We need the larger wheel of a compound gear for a small robot's wheel drive. It sits on a brass stub, 5.08 mm across before knurling and 3 mm long, which ends at the shoulder of a 12-tooth pinion; the two must turn as one. It is driven by another 12-tooth brass pinion: module 0.6, 20° pressure angle, profile shift +0.3, on a centre distance of 13.2 mm. The stage must reduce 32:12.

The worst-placed wheel carries 0.14 N·m at the motor's current limit, and the fastest turns at about 1,800 rpm. It runs lightly greased in a closed case and should be quiet in a ward. The neighbouring gears leave 0.5 mm beside the stub's length. Make 120 a year.

The ratio gives 32 teeth. The pinion's +0.3 shift keeps its 12 teeth from being undercut, so this wheel gets −0.3, which holds the standard centre distance of 13.2 mm. The outside comes to 20.0 mm.

Acetal runs quietly against brass with little grease. At 120 a year it is turned, reamed and hobbed from bar, which needs no mould.

The tooth force is 0.14 N·m / 9.6 mm = 14.6 N. The −0.3 shift and 0.1 mm of backlash thin the tooth to 0.90 mm at its root, so its form factor is only 0.185 with the whole force at the tip. On a 3 mm face that is 14.6 / (3 × 0.6 × 0.185) = 44 MPa, which acetal, yielding near 65 MPa, bears for short peaks.

The bore is 5.0 mm, so the knurl bites as the wheel is pressed on. A 0.3 mm lead-in at one end starts it straight. The 3 mm width fills the stub and lets the wheel seat against the pinion's shoulder.

CAD program (build123d, mm):

```python
"""Cluster gear. Pressed on the pinion's stub, up to its teeth."""

import math
from build123d import *

DRAFT = 1
LEAD_IN = 0.5  # chamfer at the mouth of a bore
MODULE = 0.6
CLUSTER_TEETH = 32
SHIFT = 0.3
BACKLASH = 0.1
GEAR_FACE = 3
GEAR_CHAMFER = 0.3
GEAR_BORE = 5


def lean(height, draft=DRAFT):
    return abs(height) * math.tan(math.radians(draft))


def peg(x, y, root, tip, d, draft=DRAFT):
    """A round boss or hole, d across at its tip and wider toward its root."""
    plane = Plane((x, y, root), z_dir=(0, 0, tip - root))
    if not draft:
        return Solid.make_cylinder(d / 2, abs(tip - root), plane)
    return Solid.make_cone(d / 2 + lean(tip - root, draft), d / 2, abs(tip - root), plane)


def lead_in(x, y, mouth, way, d, size=LEAD_IN):
    """The chamfer of a bore that runs from its mouth along z, way +1 or -1."""
    return peg(x, y, mouth, mouth + way * (size + 0.2), d - 0.4, 45)


def gear_face(teeth, shift, turn=0):
    """Involute teeth, 20 degrees; a tooth points along x until it is turned by so many pitches."""
    pitch_r, angle = MODULE * teeth / 2, math.radians(20)
    base, tip, root = pitch_r * math.cos(angle), pitch_r + MODULE * (1 + shift), pitch_r - MODULE * (1.25 - shift)
    involute = lambda r: math.tan(math.acos(min(base / r, 1))) - math.acos(min(base / r, 1))
    half = lambda r: (MODULE * (math.pi / 2 + 2 * shift * math.tan(angle)) - BACKLASH) / (2 * pitch_r) + involute(pitch_r) - involute(r)
    start, edges = max(base, root), []
    radii = [start + (tip - start) * k for k in (0, 0.35, 1)]
    for k in range(teeth):
        at = lambda r, a: Vector(r, 0).rotate(Axis.Z, math.degrees(a) + 360 * (k + turn) / teeth)
        edges += [Edge.make_three_point_arc(*(at(r, s * half(r)) for r in radii)) for s in (1, -1)]
        edges += [Edge.make_line(at(tip, -half(tip)), at(tip, half(tip))), Edge.make_line(at(root, half(start)), at(root, 2 * math.pi / teeth - half(start)))]
        edges += [Edge.make_line(at(root, s * half(start)), at(start, s * half(start))) for s in (1, -1) if start > root]
    return Face(Wire(edges))


def bore(z0, z1, d, size=GEAR_CHAMFER):
    """A through bore with a lead-in at z0."""
    return [peg(0, 0, z0, z1, d, 0), lead_in(0, 0, z0, math.copysign(1, z1 - z0), d, size)]


with BuildPart() as gear:
    extrude(gear_face(CLUSTER_TEETH, -SHIFT), GEAR_FACE, dir=(0, 0, 1))
    add(bore(GEAR_FACE, 0, GEAR_BORE), mode=Mode.SUBTRACT)

result = gear.part
```
